Lid of a small greased gearbox in a toy robot's foot. It lies underneath during assembly: its pins stand upright, the gears drop on, and the other half closes over them at level 4.2.

Datum: the output axle. Distances run from it toward the motor; levels run along the axle from the motor's axis.
- Output: 2 mm axle, passing through the lid; wheel 18.7 mm across, face at level 9.9.
- At 11.5 mm: step gear up to level 9.7, on a 2 × 10 mm dowel that ends at 13.2.
- At 23 mm: crown gear up to level 7.2, on a 2 × 16 mm dowel that ends at 10.5.
- Motor: 20 mm wide, 15 mm deep, from 36.5 to 61.5 mm. A bearing boss 10 mm across stands 2 mm out of its far end, and its leads leave there at level 0.
- Two 2 mm screws at 33.7 mm, 8.5 mm each side; they enter from the lid.
- A 4.6 mm peg of the foot's shell at 45 mm, ending at level 11.6, holds the box in place.

With the motor stalled, the output wheel's teeth push with about 9 N; running, the axle turns at about 176 rpm.

The lid has to hold two pins upright and square, so I start with them. Both are pressed into holes 0.02 mm under size. The crown gear's pin sits in a post that ends at level 7.3, and the step gear's in one that ends at 9.8, which leaves each gear 0.1 mm of room on this side. The step pin runs deeper than the floor, so a small boss outside gives it 3.4 mm of grip.

The floor is at level 10.2, 0.3 mm from the output wheel, with a wall of 1.3 mm. The axle runs directly in a 2.12 mm hole: at 9 N and this speed greased ABS should do, and no bush is needed.

Two ribs at level 7.55 bear the motor. A cross wall stands before its face, and a notch in the end wall, up to level 5.2, clears its rear bearing boss by 0.2 mm. Outside, a ring with 0.15 mm of play round the peg locates the box.

All of it draws in one direction, which suits a plain two-plate mould in ABS.

The model, in build123d:

```python
"""Foot gear lid. y is the distance from the output axle and z the level, so it is drawn upside down, with its floor on top."""

import math
from functools import cache
from itertools import chain, pairwise
from statistics import fmean
from build123d import *

DRAFT = 1.2
PIN_DRAFT = 0.7
LEAST_DRAFT = 0.55
GAP = 0.1  # between pieces that lie in each other
PIN_TIGHT = 0.02
SMALL_CLEAR_D = 2.2
SMALL_BOSS_D = 4.2
AXLE_D = 2
MODULE = 0.5
PINION_TEETH = 10
WHEEL_TEETH = 36
CENTRES = MODULE * (PINION_TEETH + WHEEL_TEETH) / 2
WHEEL_LEVEL = 4.5
STAGE = 2.7
GEAR_LONG = 5.2
GEAR_PIN_D = 2
BEARING_RUN = 0.12
MOTOR = (20, 15, 25)
MOTOR_SET = 13.5
CASE_WALL = 1.3
CASE_SEAM = 4.2
CASE_SCREW = (8.5, 10.7)
FOOT_CASE = dict(crown=2 * CENTRES, lid=10.2, pin=16)
STEP_PIN, STEP_PIN_FOOT, PIN_SINK = 10, 3.2, 0.3
CASE_PEG = 45
CASE_PEG_D = 4.6


def both(half):
    """A whole outline from its right half."""
    return [*half, *((-u, v, r) for u, v, r in reversed(half))]


def outline(corners, level=0):
    """A closed spline round corners (u, v, radius), listed anticlockwise."""
    poles = []
    for a, b in zip(corners, [*corners[1:], corners[0]]):
        p, q = Vector(a[0], a[1], level), Vector(b[0], b[1], level)
        run = (q - p).length
        room = min(1, 0.92 * run / (a[2] + b[2]) / 0.55)
        near, far = 0.55 * a[2] * room / run, 0.55 * b[2] * room / run
        free = 1 - near - far
        poles += [p + (q - p) * t for t in (near, near + min(1.5 * near, free / 3), 1 - far - min(1.5 * far, free / 3), 1 - far)]
    edges = []
    for first, last in pairwise(4 * round(k * len(corners) / 4) + 1 for k in range(5)):  # in quarters, which meet without a crease
        a, b, *between, c, d = (poles[k % len(poles)] for k in range(first - 1, last + 2))
        run = [(a + b * 4 + between[0]) / 6, (b * 2 + between[0]) / 3, *between, (c * 2 + between[-1]) / 3, (between[-1] + c * 4 + d) / 6]
        edges.append(Edge.make_bspline(run, [first] * 3 + list(range(first, last + 1)) + [last] * 3, 3))
    return Wire(edges)


def filleted(corners, level=0):
    """The same outline in straight lines and arcs, for bodies with creases."""
    points = [Vector(u, v, level) for u, v, _ in corners]
    sides = [q - p for p, q in pairwise([*points, points[0]])]
    turns = [sides[k - 1].get_angle(sides[k]) for k in range(len(sides))]
    wanted = [corner[2] * tan(turn / 2) for corner, turn in zip(corners, turns)]
    fits = [min(1, 0.97 * side.length / (a + b or 1e-6)) for side, (a, b) in zip(sides, pairwise([*wanted, wanted[0]]))]
    arcs = []
    for k, p in enumerate(points):
        back = wanted[k] * min(fits[k - 1], fits[k])
        arcs.append((p - sides[k - 1].normalized() * back, sides[k - 1], p + sides[k].normalized() * back) if corners[k][2] else (p, None, p))
    edges = []
    for (start, way, end), following in pairwise([*arcs, arcs[0]]):
        if way is not None:
            edges.append(Edge.make_tangent_arc(start, way, end))
        edges.append(Edge.make_line(end, following[0]))
    return Wire(edges)


def normals(corners):
    return [Vector(b[1] - a[1], a[0] - b[0]).normalized() for a, b in zip(corners, [*corners[1:], corners[0]])]


def inset(corners, by):
    """The outline with its sides moved inward: by one distance, or by one for each side."""
    by = by if isinstance(by, list) else [by] * len(corners)
    out, ways = [], normals(corners)
    for k, (u, v, r) in enumerate(corners):
        a, b, mean = ways[k - 1], ways[k], (by[k - 1] + by[k]) / 2
        step = (a + b) * (mean / (1 + a.dot(b))) + (b - a) * ((by[k] - by[k - 1]) / 2 / max(1 - a.dot(b), 0.25))
        out.append((u - step.X, v - step.Y, r and max(r - mean * a.cross(b).Z, 0.4)))
    return out


def hollowed(rows, wall, shut):
    """The rows of the room behind a wall. The first row stays open unless it is shut."""
    out, last = [], len(rows) - 1
    for k, (level, corners) in enumerate(rows):
        (low, below), (high, above) = rows[max(k - 1, 0)], rows[min(k + 1, last)]
        gain = [Vector(b[0] - a[0], b[1] - a[1]) for a, b in zip(below, above)]
        leans = [math.atan2(-way.dot(gain[i] + gain[(i + 1) % len(gain)]) / 2, high - low) for i, way in enumerate(normals(corners))]
        drop = wall * sum(map(math.sin, leans)) / len(leans)
        drop = {0: -wall, last: wall}.get(k, drop)
        sides = [wall * min(max((1 - drop / wall * math.sin(a)) / math.cos(a), 0.3), 2.5) for a in leans]
        out.append((level - drop, inset(corners, sides)) if k or shut else (level, inset(corners, wall)))
    return out


def flowing(rows):
    """More rows, on curves that pass through the given ones and never overshoot them; they lie closest at the ends."""
    flat = [(level, *chain(*corners)) for level, corners in rows]
    steps = [math.hypot(b[0] - a[0], fmean(math.dist(p[:2], q[:2]) for p, q in zip(a[1], b[1]))) for a, b in pairwise(rows)]
    rates = [[(v - u) / h for u, v in zip(a, b)] for (a, b), h in zip(pairwise(flat), steps)]
    slopes = [rates[0], *([2 * p * q / (p + q) if p * q > 0 else 0 for p, q in zip(a, b)] for a, b in pairwise(rates)), rates[-1]]
    out = [rows[0]]
    for k, h in enumerate(steps):
        count = 8 if k in (0, len(steps) - 1) else max(2, round(h / 4))
        for t in ((i + 1) / count for i in range(count)):
            r = [(1 + 2 * t) * (1 - t) ** 2 * a + t * (1 - t) ** 2 * h * p + t * t * (3 - 2 * t) * b + t * t * (t - 1) * h * q
                 for a, b, p, q in zip(flat[k], flat[k + 1], slopes[k], slopes[k + 1])]
            out.append((r[0], list(zip(r[1::3], r[2::3], r[3::3]))))
    return out


def body(rows, wall=0, at=Plane.XY, shut=True, creased=False):
    """A loft through rows (level, corners), or with wall the room inside it."""
    rows = hollowed(rows, wall, shut) if wall else rows
    if creased:
        return at * Solid.make_loft([filleted(corners, level) for level, corners in rows], ruled=True)
    return at * Solid.make_loft([outline(corners, level) for level, corners in flowing(rows)])


def pad(corners, low, high, at=Plane.XY, draft=DRAFT):
    """A rounded outline raised from low to high, and narrowing that way."""
    if not draft:
        return at * Solid.extrude(Face(filleted(corners, low)), (0, 0, high - low))
    return body([(low, corners), (high, inset(corners, abs(high - low) * tan(draft)))], at=at, creased=True)


def slab(points, low, high, at=Plane.XY, draft=0):
    """The same with sharp corners."""
    return pad([(u, v, 0) for u, v in points], low, high, at, draft)


def rib(u0, u1, v0, v1, low, high, at=Plane.XY, draft=DRAFT):
    """A block that has these sizes at high, and widens toward its root at low."""
    return slab([(u0, v0), (u1, v0), (u1, v1), (u0, v1)], high, low, at, -draft)


def turned(profile, at=Plane.XY, spot=(0, 0)):
    """A profile of (radius, level) revolved about the plane's normal through spot."""
    face = Face(Wire.make_polygon([(r, 0, z) for r, z in profile]))
    return at * Pos(*spot) * Rot(0, 0, 37) * Solid.revolve(face, 360, Axis.Z)


def post(d, low, high, at=Plane.XY, spot=(0, 0), draft=PIN_DRAFT, lead=0):
    """A round post or hole, d across at high, which widens toward low; lead chamfers its tip."""
    tip = [(d / 2, high - math.copysign(lead, high - low)), (d / 2 - lead, high)] if lead else [(d / 2, high)]
    return turned([(0, low), (d / 2 + abs(high - low) * tan(draft), low), *tip, (0, high)], at, spot)


def tan(degrees):
    return math.tan(math.radians(degrees))


def bore(d, mouth, end, at=Plane.XY, spot=(0, 0)):
    """A cored hole, d across at its mouth, with the least draft."""
    return post(d, end, mouth, at, spot, -LEAST_DRAFT)


WHEEL_ROOM = MODULE * (WHEEL_TEETH / 2 + 1) + 0.2
CASE_HALF = MOTOR[0] / 2 + 0.1


def case_screws(case):
    return [(s * CASE_SCREW[0], case["crown"] + CASE_SCREW[1]) for s in (-1, 1)]


def case_plan(case, more, low=-WHEEL_ROOM):
    """The outline of the room in a gear case, or with more its outside."""
    top, r = case["crown"] + MOTOR_SET + MOTOR[2] + 0.1, WHEEL_ROOM if low < 0 else 5
    return inset(both([(WHEEL_ROOM + 0.2, low, r), (CASE_HALF, case["crown"] + 6, 0), (CASE_HALF, top, 0.4)]), -more)


def case_half(case, floor, low):
    """A tray from the seam to floor, with the wall that the motor's face lies on and the screws' posts."""
    face, way = case["crown"] + MOTOR_SET, math.copysign(1, floor - CASE_SEAM)
    posts = [post(SMALL_BOSS_D + 0.2, floor + way, CASE_SEAM, spot=spot) for spot in case_screws(case)]
    wall = rib(-15, 15, face - 1.3, face - 0.15, floor + way, CASE_SEAM, draft=LEAST_DRAFT)
    with BuildPart() as half:
        add(pad(case_plan(case, CASE_WALL + 0.13, low), CASE_SEAM, floor + way * CASE_WALL, draft=LEAST_DRAFT))
        add(pad(case_plan(case, 0.13, low), CASE_SEAM, floor, draft=LEAST_DRAFT).cut(*posts, wall), mode=Mode.SUBTRACT)
    return half.part


def gear_lid(case, pin_post):
    """The gears' half. It lies underneath in assembly, with its pins upright for the gears to drop on; two ribs bear the motor."""
    crown, lid = case["crown"], case["lid"]
    face = crown + MOTOR_SET
    with BuildPart() as half:
        add(case_half(case, lid, -WHEEL_ROOM))
        add([rib(-6, 6, face + y - 0.5, face + y + 0.5, lid + 0.1, MOTOR[1] / 2 + 0.05) for y in (5, 16)])
        add(post(3.8, lid + 0.1, pin_post, spot=(0, crown)))
        add(rib(-3, 3, face + MOTOR[2] - 1, face + MOTOR[2] + 3, 0, CASE_SEAM + 1), mode=Mode.SUBTRACT)
        add(post(GEAR_PIN_D - PIN_TIGHT, pin_post - 1, lid + PIN_SINK, spot=(0, crown), draft=0), mode=Mode.SUBTRACT)
        add([bore(SMALL_CLEAR_D + 0.25, CASE_SEAM, lid + 2, spot=spot) for spot in case_screws(case)], mode=Mode.SUBTRACT)
    return half.part


def case_ring(level, way):
    """Takes the peg of the foot's shell."""
    r = CASE_PEG_D / 2 + 0.15
    return turned([(r, level - way * 0.1), (r + 1.3, level - way * 0.1), (r + 1.2, level + way * 1.6), (r + 0.1, level + way * 1.6)], spot=(0, CASE_PEG))


@cache
def make_foot_gear_lid():
    top = FOOT_CASE["lid"] + CASE_WALL
    with BuildPart() as lid:
        add(gear_lid(FOOT_CASE, WHEEL_LEVEL + STAGE + GAP))
        chamfer(lid.faces().sort_by(Axis.Z)[-1].outer_wire().edges(), 0.4)
        add(post(3.6, top - 0.1, WHEEL_LEVEL + GEAR_LONG + GAP, spot=(0, CENTRES)))
        add(case_ring(top, 1))
        add(post(4.6, top - 0.1, STEP_PIN_FOOT + STEP_PIN + 1.2, spot=(0, CENTRES)))
        add(post(GEAR_PIN_D - PIN_TIGHT, 0, STEP_PIN_FOOT + STEP_PIN, spot=(0, CENTRES), draft=0), mode=Mode.SUBTRACT)
        with Locations((0, 0, top)):
            Hole((AXLE_D + BEARING_RUN) / 2)
    return lid.part


result = make_foot_gear_lid()
```
